A tie-down strap is hooked into an opening at the top of a machine's corner skin. Behind the opening are electrics, so it needs a backing that stops a hook or a hand from going straight in.

Seen from outside, the opening is 40 mm wide. Its lower edge is 567 mm above the ground, and it is open up to the skin's top at 602 mm, where a removable deck lies. The skin is 3 mm steel. A charging inlet's body begins 41 mm to one side of the opening's centre.

The strap pulls on the skin and not on this piece, which only has to stand a push of about 50 N. A hook needs at least 20 mm of depth behind the skin. Sixty a year, for dusty sites.

The opening needs a floor, a back and two ends; the deck already makes the roof. One blank gives them all, laser cut from 2 mm S235 and bent three times with a 2 mm inside radius.

The floor's upper face lies at 547 mm, 20 mm under the opening's edge, so a hook's point drops behind the skin. The back stands 24 mm behind the skin, enough for the hook. It ends at 601 mm, 1 mm under the deck, so the deck still seats on the skin.

A floor level with the edge would let a hook slide in without a step, but it would leave the point nothing to drop behind, and the strap could draw it straight out again.

At 44 mm wide the piece laps the opening by 2 mm on each side and stays 19 mm from the inlet. The front edges of floor and flaps meet the skin's back, where they are welded, steel to steel.

Open ends would save two bends and still stop a straight push. But a finger or a hook's point could pass sideways behind the skin, and the charging inlet, which carries 125 V mains, is only 21 mm past the opening's edge. So the back has a flap at each end, bent 24 mm forward to the skin, within the 44 mm width. The floor is 36 mm wide, to leave room for the flaps' bends, and a slot of just under 3 mm stays open on each side of it. No finger or hook passes that, but some dust can. Powder coating finishes it with the skin.

The model, in OpenSCAD:

```openscad
// Strap pocket. Closes the tie-down opening in the rear corner.
//
// x runs along the skin, with the opening's centre at 37; y is the height above the ground; z points outward from the skin's outer face.

$fn = 96;

SKIN = 3;
DECK_Z = 605;
POCKET_U = 37;
POCKET_W = 40;
POCKET_Z = 567;
POCKET_DROP = 20;  // from the opening's edge down to the floor: a hook's point drops behind the skin
SHEET = 2;

SKIN_TOP = DECK_Z - SKIN;
BACK = -SKIN - 26;                        // the back's rear face
FOOT = POCKET_Z - POCKET_DROP - SHEET;    // the floor's underside
HALF = POCKET_W / 2 + SHEET;              // half the width
BEND = 2 * SHEET;  // the room that a bend takes, from its outside

// Points of a quarter turn about c, from angle a to angle b
function arc(c, r, a, b) =
    let (n = $fn / 4)
    [for (i = [0:n]) let (w = a + (b - a) * i / n) c + r * [cos(w), sin(w)]];

// Section of the floor and back: z to the right, y up
module floor_section() {
    c = [BACK + BEND, FOOT + BEND];
    polygon(concat(
        [[-SKIN, FOOT], [-SKIN, FOOT + SHEET]],
        arc(c, SHEET, 270, 180),
        [[BACK + SHEET, SKIN_TOP - 1], [BACK, SKIN_TOP - 1]],
        arc(c, BEND, 180, 270)
    ));
}

// Section of the back and end flaps: x to the right, z up
module flap_section() {
    left = [-HALF + BEND, BACK + BEND];
    right = [HALF - BEND, BACK + BEND];
    polygon(concat(
        [[HALF, -SKIN], [HALF - SHEET, -SKIN]],
        arc(right, SHEET, 360, 270),
        arc(left, SHEET, 270, 180),
        [[-HALF + SHEET, -SKIN], [-HALF, -SKIN]],
        arc(left, BEND, 180, 270),
        arc(right, BEND, 270, 360)
    ));
}

union() {
    // floor and back, between the flaps' bends
    translate([POCKET_U, 0, 0])
        rotate([0, -90, 0])
            linear_extrude(height = 2 * (HALF - BEND), center = true)
                floor_section();

    // back and end flaps, over the floor's bend
    translate([POCKET_U, SKIN_TOP - 1, 0])
        rotate([90, 0, 0])
            linear_extrude(height = SKIN_TOP - 1 - FOOT - BEND)
                flap_section();
}
```
